A 20 mm h5 spindle carries two bearings whose inner rings, 24 mm across, are clamped by an M20 × 1 lock nut. The nut can't reach them: a fixed ring, 5 mm high with a 28.5 mm bore, lies on the outer rings in between, and the nut is 32 mm across. Something has to carry the nut's force past that ring, turning with the spindle and touching nothing fixed. The bearings are ground for their preload, so this part need not set it. It comes off at each bearing change. The nut is 6 mm high, and a clamp ring sits on the spindle 12 mm above the bearings. The space is sealed and greased, and 200 are needed a year.

A plain sleeve is enough. I part it off from 303 tube, faced square at both ends so that it doesn't tilt the inner ring.

It is 5.5 mm long: the nut then turns 0.5 mm above the fixed ring. The nut's top is then 11.5 mm above the bearings, 0.5 mm under the clamp ring. With 0.5 mm free on either side, ±0.1 mm on the length is enough.

The bore is 20.1 mm and slides over the spindle by hand. The outside is 23.5 mm, just inside the inner ring's 24, and leaves 2.5 mm all round to the fixed ring. Its section is 116 mm², so even 5 kN from the nut would be only 43 MPa.

The part in CadQuery (millimetres):

```python
"""Inner spacer. It passes the nut's force through the fixed ring to the inner rings; its length keeps the nut clear of that ring, and sets no preload."""

import cadquery as cq

BEARING = (20, 32, 7)
BEARING_SEAT = -50
SPINDLE_SHOULDER = 23.5
NUT_Z = -30.5
BEARING_TOP = BEARING_SEAT + 2 * BEARING[2]
SPACER_L = NUT_Z - BEARING_TOP
outer = SPINDLE_SHOULDER
inner = BEARING[0] + 0.1
length = SPACER_L

ring = cq.Workplane("XY").circle(outer / 2).circle(inner / 2).extrude(length)

result = ring
```
